Please design the arm that carries one rotor of a quadcopter. There are four per aircraft, 400 a year, and I want a single spare to fit every corner.

From the aircraft's centre, the motor axis is at (90, 68.5) mm. The motor weighs 34 g, its bell is 27.5 mm across, and it takes four M3 screws on a 16 mm circle. A retaining screw with a 5.6 mm shim sits at the middle of its base.

At the body, two plates clamp the root from above and below; their edge crosses the arm 31 mm from the centre. M3 screws pass at (14.5, 26), (9, 7.5) and (21, 0), the last on the seam with the next arm. The four roots meet round a cross with bars 4.4 mm wide that reach 9 mm from the centre.

Thrust is 15 N, and we want it to survive 400 N at the motor. Carbon-fibre plate is not in stock and needs approval.

Bending at the slim part governs. The arm is routed from 5.5 mm phenolic laminate, about 10.2 mm wide at the waist. Some 60 mm from the motor it is 12 mm wide, with a section modulus of 12 x 5.5² / 6 = 60 mm³. Thrust causes 15 MPa there. The 400 N blow would cause 400 MPa, and phenolic breaks near 150. **The blow is not met**: this arm is for fitting and bench work. The same outline in 600 MPa carbon-epoxy would meet it, so I ask for that approval.

The profile is symmetrical through its thickness, so an arm turned over serves the opposite hand. The root fills one quarter of the body, with 0.2 mm gaps to its neighbours and 0.1 mm to the cross. The side hole is shared across the seam.

The tip reaches 26 mm past the motor axis, 12 mm beyond the bell, so it meets an obstacle before the bell does. A window lightens it. A 7 mm hole clears the shaft's retaining screw. Inside corners of 1.3 mm or more admit a 2.4 mm cutter.

The model, in CadQuery:

```python
"""Arm. Built about its motor axis. All four are alike; two lie turned over."""

import math
import cadquery as cq

MOTOR_X, MOTOR_Y = 90, 68.5
MOTOR_R = math.hypot(MOTOR_X, MOTOR_Y)
ARM_T = 5.5
M3_HOLE = 3.2
POST_X = 14.5
POST_Y = 26
SIDE_SCREW_X = 21
ROOT_SCREW = (9, 7.5)
MOTOR_PCD = 16  # the standard M3 pattern of 22xx motors
ARM_TIP, ARM_CHAMFER, SHAFT_RELIEF, ROOT_GAP = 26, 0.5, 7, 0.1
KEY_REACH, KEY_W = 9, 4.4
ARM_EDGE = [(-66, 6.6, 60), (-50, 5, 120), (-23, 5.4, 30), (-8.5, 13.2, 5), (0, 11.8, 14), (7, 13.2, 4), (14, 7.5, 14), (ARM_TIP, 3.6, 3.9)]  # from the motor axis
ARM_WINDOW = [(8, 0, 1.3), (12.5, -4.4, 1.5), (24.5, 0, 1.3), (12.5, 4.4, 1.5)]
ROOT_SIDE = [(24, ROOT_GAP, 0.6), (24, 4.5, 1), (22.3, 6.3, 1.5)]  # in plan, toward the side of the body
ROOT_LOBE = [(21, 28.3, 6), (14.5, 31.5, 4), (9.5, 28, 4), (9.5, 20.5, 4), (ROOT_GAP, 15, 1)]  # in plan, round the post
CORNERS = [(1, -1), (1, 1), (-1, 1), (-1, -1)]  # front left, rear left, rear right, front right


def rounded(corners):
    """A sketch through (x, y, radius) corners."""
    points = [c[:2] for c in corners]
    sketch = cq.Sketch().polygon(points + points[:1])
    for x, y, radius in corners:
        if radius:
            sketch.reset().vertices(cq.selectors.NearestToPointSelector((x, y, 0))).fillet(radius)
    return sketch.reset()


def four(x, y):
    return [(sx * x, sy * y) for sx, sy in CORNERS]


def along_arm(x, y, *rest):
    """A place in the aircraft's plan, as the rear left arm has it."""
    c, s = MOTOR_X / MOTOR_R, MOTOR_Y / MOTOR_R
    return (x * c + y * s - MOTOR_R, y * c - x * s, *rest)


MOTOR_SCREWS = four(MOTOR_PCD / math.sqrt(8), MOTOR_PCD / math.sqrt(8))


def arm_outline():
    side, end = KEY_W / 2 + ROOT_GAP, KEY_REACH + ROOT_GAP
    key_seat = [(ROOT_GAP, end, 0), (side, end, 1.3), (side, side, 1.6), (end, side, 1.3), (end, ROOT_GAP, 0)]
    blade = [(u, -v, r) for u, v, r in ARM_EDGE] + ARM_EDGE[::-1]
    return rounded([along_arm(*c) for c in ROOT_SIDE] + blade + [along_arm(*c) for c in ROOT_LOBE + key_seat])


ARM_HOLES = {
    M3_HOLE: MOTOR_SCREWS + [along_arm(POST_X, POST_Y), along_arm(*ROOT_SCREW), along_arm(SIDE_SCREW_X, 0)],
    SHAFT_RELIEF: [(0, 0)],
}

arm = (
    cq.Workplane("XY")
    .placeSketch(arm_outline())
    .extrude(ARM_T)
    .faces("<Z or >Z")
    .edges()
    .chamfer(ARM_CHAMFER)
)
arm = arm.cut(cq.Workplane("XY").placeSketch(rounded(ARM_WINDOW)).extrude(ARM_T))
for diameter, places in ARM_HOLES.items():
    arm = arm.faces(">Z").workplane(origin=(0, 0, 0)).pushPoints(places).hole(diameter)

result = arm
```
